- Carries one finger of a pneumatic gripper on two sliding rods. Datum: middle of the outer face, X outward, Z up.
- Own rods, entering from the inner face: 10 mm at (y -19, z 12.5), tapped M6; 14 mm at (18, -18.5), tapped M8. Each has a flat on its +Y side over the last 4 mm, 4.2 and 5.5 mm from the axis. They must not turn.
- The opposite jaw's rods pass through at (19, 12.5) and (-18, -18.5), 10 and 14 mm, without touching.
- Finger: 1/4-20 screws at y ±27 and z ±15; 3/16 inch dowels at y ±15.875.
- Switch flag: two M3 screws in the -Y side, x -16.5 and -6, z -25.5.
- Load: 520 N outward, 131.5 mm below the datum. The 14 mm rod takes 60 N m, the other 15 N m.
- Room: 76 x 63 mm, 30 mm deep. Coolant. 600 a year.

The 60 N m on the larger rod decides the thickness. From the outer face I need 9 mm to sink an M8 head 1 mm deep, then a web for the head to pull on, then a seat for the rod. With a 7 mm seat and a 5.5 mm web, the jaw is 21.5 mm thick.

The web is the stressed place, so the counterbore floor has R1 and the seat floor R0.3. The material is 7075-T6, milled, then hard anodised against coolant and wear.

Each seat starts round, to centre the rod, and ends in a D that takes its flat. Small reliefs at the D's corners let a round cutter finish it. The foreign rods get 11 and 14.5 mm passages, which leave 0.5 and 0.25 mm all round for the rods to bend under load. Outline chamfers of 1.8 mm remove the sharp edges from a moving part.

The part in FreeCAD (millimetres):

```python
"""Jaw. The origin is the middle of the finger face, which looks along +X."""

import math
import FreeCAD as App
import Part
from FreeCAD import Vector


class Thread:
    def __init__(self, d, pitch, drill, mouth):
        self.d, self.pitch, self.drill, self.mouth = d, pitch, drill, mouth


M3 = Thread(3, 0.5, 2.5, 3.6)
M6 = Thread(6, 1, 5, 6.6)
M8 = Thread(8, 1.25, 6.8, 8.8)
UNC = Thread(6.35, 1.27, 5.1, 6.9)  # 1/4-20 UNC
INCH = 25.4
DRILL_POINT = 140
TAP_RUNOUT = 2  # pitches drilled beyond a thread
REAM_STOCK, REAM_RUNOUT = 0.2, 1
LEAD_IN = 0.3
HEIGHT = 63
BORE_Y, BORE_Z = 19, 44
RACK_Y, RACK_Z = 18, 13
DOWEL_D = 3 / 16 * INCH
DOWEL_DEPTH = 8
JAW_T = 21.5
JAW_W = 75
JAW_H = 62
JAW_EDGE = 1.8
MID_Z = HEIGHT / 2
SUNK, RIM_BREAK = 1, 0.2  # screw heads and free rod ends below the finger face; the rims of their openings
ROD_SEAT_DEPTH, FINGER_DEPTH, FLAG_DEPTH = 7, 12, 6
HEAD_FILLET, SEAT_FILLET = 1, 0.3  # round the rack screw's head and the seats' floors; the web between them carries the finger's moment
SEAT_FLAT_L, SEAT_CORNER_D = 3.5, 3  # the flat at the bottom of each rod seat, and its corner reliefs
FINGER_Y, FINGER_Z, FINGER_DOWEL_Y = 27, 15, 5 / 8 * INCH
FINGER_HOLES = ((-FINGER_Y, 0), (0, FINGER_Z), (FINGER_Y, 0), (0, -FINGER_Z))
FINGER_DOWELS = ((-FINGER_DOWEL_Y, 0), (FINGER_DOWEL_Y, 0))
FLAG_XS, FLAG_Z = (-16.5, -6), -25.5  # threads for a sensor flag


class Rod:
    def __init__(self, d, y, z, thread, clear, counterbore, passage, flat):
        self.d, self.y, self.z, self.thread = d, y, z, thread
        self.clear, self.counterbore, self.passage, self.flat = clear, counterbore, passage, flat


PISTON_ROD = Rod(10, -BORE_Y, BORE_Z, M6, 6.4, 11, 11, 4.2)
RACK_ROD = Rod(14, RACK_Y, RACK_Z, M8, 8.4, 15, 14.5, 5.5)


def point_length(d, angle=DRILL_POINT):
    return d / 2 / math.tan(math.radians(angle / 2))


def pilot_depth(thread, depth):
    return depth + TAP_RUNOUT * thread.pitch


def ream_drill(d):
    return round(d - REAM_STOCK, 1)


def flat_width(rod):
    return 2 * math.sqrt((rod.d / 2) ** 2 - rod.flat ** 2)


# Each hole is a list of tools that go down from Z = 0
def plain_hole(d, depth, lead_in=0):
    tools = [Part.makeCylinder(d / 2, depth, Vector(0, 0, -depth))]
    if lead_in:
        tools.append(countersink(d + 2 * lead_in, d))
    return tools


def countersink(mouth, d, angle=90):
    length = point_length(mouth - d, angle)
    return Part.makeCone(d / 2, mouth / 2, length, Vector(0, 0, -length))


def drilled_hole(d, depth):
    return plain_hole(d, depth) + [countersink(d, 0, DRILL_POINT).translated(Vector(0, 0, -depth))]


def tapped_hole(thread, depth):
    return (drilled_hole(thread.drill, pilot_depth(thread, depth))
            + plain_hole(thread.d, depth)
            + [countersink(thread.mouth, thread.d)])


def reamed_hole(d, depth, lead_in=LEAD_IN):
    return drilled_hole(ream_drill(d), depth + REAM_RUNOUT) + plain_hole(d, depth, lead_in)


def along(x, y, z, side=1):
    return App.Placement(Vector(side * x, y, z), App.Rotation(Vector(0, 1, 0), side * 90))


def cut_at(body, place, tools):
    for tool in tools:
        body = body.cut(tool.transformed(place.toMatrix()))
    return body


def prism(curves, depth):
    wire = Part.Wire([c.toShape() for c in curves])
    return Part.Face(wire).extrude(Vector(0, 0, -depth))


def seat_pilot(rod):
    """The part of a rod's round pilot that lies beyond its flat."""
    left = Vector(-flat_width(rod) / 2, rod.flat, 0)
    right = Vector(flat_width(rod) / 2, rod.flat, 0)
    return prism([Part.Arc(left, Vector(0, rod.d / 2, 0), right), Part.LineSegment(right, left)],
                 ROD_SEAT_DEPTH - SEAT_FLAT_L)


def seat_pockets(rod):
    """The D for a rod's flat and the relief along that flat, down from Z = 0, each with a fillet round its floor."""
    x, r = flat_width(rod) / 2, SEAT_CORNER_D / 2
    top, mid, low = rod.flat, rod.flat - r, rod.flat - 2 * r
    left, right = Vector(-x, top, 0), Vector(x, top, 0)
    low_left, low_right = Vector(-x, low, 0), Vector(x, low, 0)
    dee = [
        Part.Arc(left, Vector(0, -rod.d / 2, 0), right),
        Part.LineSegment(right, left),
    ]
    relief = [
        Part.LineSegment(left, right),
        Part.Arc(right, Vector(x + r, mid, 0), low_right),
        Part.LineSegment(low_right, low_left),
        Part.Arc(low_left, Vector(-x - r, mid, 0), left),
    ]
    pockets = []
    for outline in (dee, relief):
        pocket = prism(outline, ROD_SEAT_DEPTH)
        floor = [e for e in pocket.Edges if e.CenterOfMass.z < -ROD_SEAT_DEPTH + 0.01]
        pockets.append(pocket.makeFillet(SEAT_FILLET, floor))
    return pockets


def chamfered_rectangle(u0, u1, v0, v1):
    c = JAW_EDGE
    return [(u0 + c, v0), (u1 - c, v0), (u1, v0 + c), (u1, v1 - c),
            (u1 - c, v1), (u0 + c, v1), (u0, v1 - c), (u0, v0 + c), (u0 + c, v0)]


face = [Vector(0, y, z) for y, z in chamfered_rectangle(-JAW_W / 2, JAW_W / 2, -JAW_H / 2, JAW_H / 2)]
jaw = Part.Face(Part.makePolygon(face)).extrude(Vector(-JAW_T, 0, 0))
outline = [Vector(x, y, -JAW_W) for x, y in chamfered_rectangle(-JAW_T, 0, -JAW_W / 2, JAW_W / 2)]
jaw = jaw.common(Part.Face(Part.makePolygon(outline)).extrude(Vector(0, 0, 2 * JAW_W)))
outline = [Vector(x, -JAW_W, z) for x, z in chamfered_rectangle(-JAW_T, 0, -JAW_H / 2, JAW_H / 2)]
jaw = jaw.common(Part.Face(Part.makePolygon(outline)).extrude(Vector(0, 2 * JAW_W, 0)))

for rod in (PISTON_ROD, RACK_ROD):
    z = rod.z - MID_Z
    jaw = cut_at(jaw, along(0, rod.y, z),
                 plain_hole(rod.clear, JAW_T) + plain_hole(rod.counterbore, rod.thread.d + SUNK, RIM_BREAK))
    jaw = cut_at(jaw, along(JAW_T, -rod.y, z, -1), plain_hole(rod.passage, JAW_T, LEAD_IN))
    jaw = cut_at(jaw, along(0, -rod.y, z), [countersink(rod.passage + 2 * RIM_BREAK, rod.passage)])

    # Rod seat: a round pilot, then a D for the rod's flat
    jaw = cut_at(jaw, along(JAW_T, rod.y, z, -1),
                 [seat_pilot(rod), countersink(rod.d + 2 * LEAD_IN, rod.d)] + seat_pockets(rod))
jaw = jaw.removeSplitter()

under_head = [
    e for e in jaw.Edges
    if isinstance(e.Curve, Part.Circle)
    and abs(e.Curve.Radius - RACK_ROD.counterbore / 2) < 1e-4
    and abs(e.CenterOfMass.x + RACK_ROD.thread.d + SUNK) < 1e-4
]
jaw = jaw.makeFillet(HEAD_FILLET, under_head)

for y, z in FINGER_HOLES:
    jaw = cut_at(jaw, along(0, y, z), tapped_hole(UNC, FINGER_DEPTH))
for y, z in FINGER_DOWELS:
    jaw = cut_at(jaw, along(0, y, z), reamed_hole(DOWEL_D, DOWEL_DEPTH))
for x in FLAG_XS:
    place = App.Placement(Vector(x, -JAW_W / 2, FLAG_Z), App.Rotation(Vector(1, 0, 0), 90))
    jaw = cut_at(jaw, place, tapped_hole(M3, FLAG_DEPTH))

result = jaw
Part.show(result)
```
